A spring link pushes a clamping hook through this pivot. The link is 2 mm thick, with a 4 mm hole countersunk at 90 degrees to 5 mm on its outer face; a plate swings 0.2 mm from that face. From the link's inner face, the hook lies between 0.2 and 3.2 mm and turns on the pivot in a 5 mm hole. In normal clamping the pivot carries 290 N, and about 350 N when the link's spring is fully closed. If something blocks the hook just short of its seat, the load can rise well above that. The hook turns only when the feeder is clamped or released, a few times a day. Behind the hook 3 mm is free. One goes into each feeder: 3,000 a year, indoors.

The plate passing 0.2 mm away leaves no room for a screw head or clip on the link's side, so the joint is a rivet set flush in the countersink. Setting a 4 mm shank needs soft steel that does not split, hence C10C. It is turned from bar and nickel-plated; with a few slow turns a day the journal need not be hard.

The journal is 4.95 across and 3.3 long, so it steps against the link and the hook keeps its play when the tail is set. A head 7 across and 0.8 thick retains the hook with 1 mm all round its hole.

The load acts 1.7 from the link's face. At 350 N that is 595 N mm on the 4 mm shank, or 95 MPa, with 28 MPa of shear. A hook blocked near its seat can still bend the rivet; I accept that weakness, since the shank must be soft enough to set.

The part in FreeCAD (millimetres):

```python
"""Hook rivet."""

import FreeCAD as App
import Part
from FreeCAD import Vector

ROD_T = 2
HOOK_T = 3
RUN = 0.05
PIN_D = 4
TOGGLE_PIN_D = 5


def spindle(z, *steps):
    """A round piece from z upward; each step is (diameter, length), or (diameter, length, diameter at its end) for a cone."""
    pieces = []
    for d, length, *end in steps:
        if end:
            pieces.append(Part.makeCone(d / 2, end[0] / 2, length, Vector(0, 0, z)))
        else:
            pieces.append(Part.makeCylinder(d / 2, length, Vector(0, 0, z)))
        z += length
    return pieces[0].multiFuse(pieces[1:]).removeSplitter()


def tail(d, grip, sink=0.5):
    return (d + 2 * sink, sink, d), (d, grip - sink)


def head(d, height, edge=0.3):
    return (d, height - edge), (d, edge, d - 2 * edge)


result = spindle(-ROD_T, *tail(PIN_D, ROD_T), (TOGGLE_PIN_D - RUN, HOOK_T + 0.3), *head(7, 0.8))
Part.show(result)
```
